A lifting arm's travel is limited by a rod that hangs on the turning head. Your part is the anchor for that rod's foot.

All positions are from the foot pin's centre. The pin is 20 mm and passes through a fork with a slot 21.6 mm wide. The slot's floor is 44 mm from the pin, and the fork's body is 44 mm wide. The rod points upward and leans from 2° backward to 14° forward.

Behind the pin, two upright ribs offer their edges: one from 155 to 170 mm back, the other from 260 to 275. The edges run from 50 mm below the pin to 235 above it, and lie 10 mm to one side of the rod's middle plane.

If the air is let out, the arm rests on the rod and pushes down with up to 65 kN. Thirty a year.

The load hangs 155 mm in front of the nearer rib, so this is a cantilever with 65 x 0.155 = 10.1 kN m at its root. A 20 mm plate fills the fork's slot with 0.8 mm of play a side, and its face then lies on the ribs' edges. At the root it is 130 mm deep, which gives 179 MPa in S355.

That depth can't continue to the pin, where the fork needs room. The top edge therefore slopes down to 28 mm above the pin. The section there is 63 mm deep, but its lever is only 35 mm, and it sees 172 MPa. The two front corners are rounded by 20 mm, inside the slot's floor at every lean.

The tail runs back 275 mm, so that both ribs are welded to it. The outline is laser-cut. The pin's hole is reamed after welding, since the heat would shift a finished one.

CAD program (build123d, mm):

```python
"""Limiter bar, drawn flat from the pin's axis: x points forward and y up; the face at z = 20 lies on the ribs, and the rod's middle plane is at z = 10."""

from build123d import *

LEAD_IN = 0.5
HEAD_RIB_X, HEAD_RIB_T = 45, 15
CLEVIS_PIN = 20
LIMITER_FOOT = (215, 2805)
LIMITER_BAR_T = 20


def outline(*corners):
    """Adds a polygon to the open sketch; a corner's third number is its radius."""
    Polygon(*[c[:2] for c in corners], align=None)
    for c in corners:
        if len(c) > 2:
            fillet(vertices().sort_by_distance((c[0], c[1], 0))[0], c[2])


def holes(d, *places):
    """Round holes in the open sketch."""
    with Locations(*places):
        Circle(d / 2, mode=Mode.SUBTRACT)


def lead_in(d, axis=Axis.Z):
    """Chamfers the mouths of the bores of one size, on the face toward the axis."""
    chamfer(edges().filter_by(GeomType.CIRCLE).filter_by(lambda e: e.is_closed and abs(2 * e.radius - d) < 1e-4).group_by(axis)[-1], LEAD_IN)


with BuildPart() as p:
    with BuildSketch():
        back = -LIMITER_FOOT[0] - HEAD_RIB_X - HEAD_RIB_T
        outline((back, -35), (30, -35, 20), (30, 28, 20), (-35, 28), (-105, 95), (back, 95))
        holes(CLEVIS_PIN, (0, 0))
    extrude(amount=LIMITER_BAR_T)
    lead_in(CLEVIS_PIN)

result = p.part
```
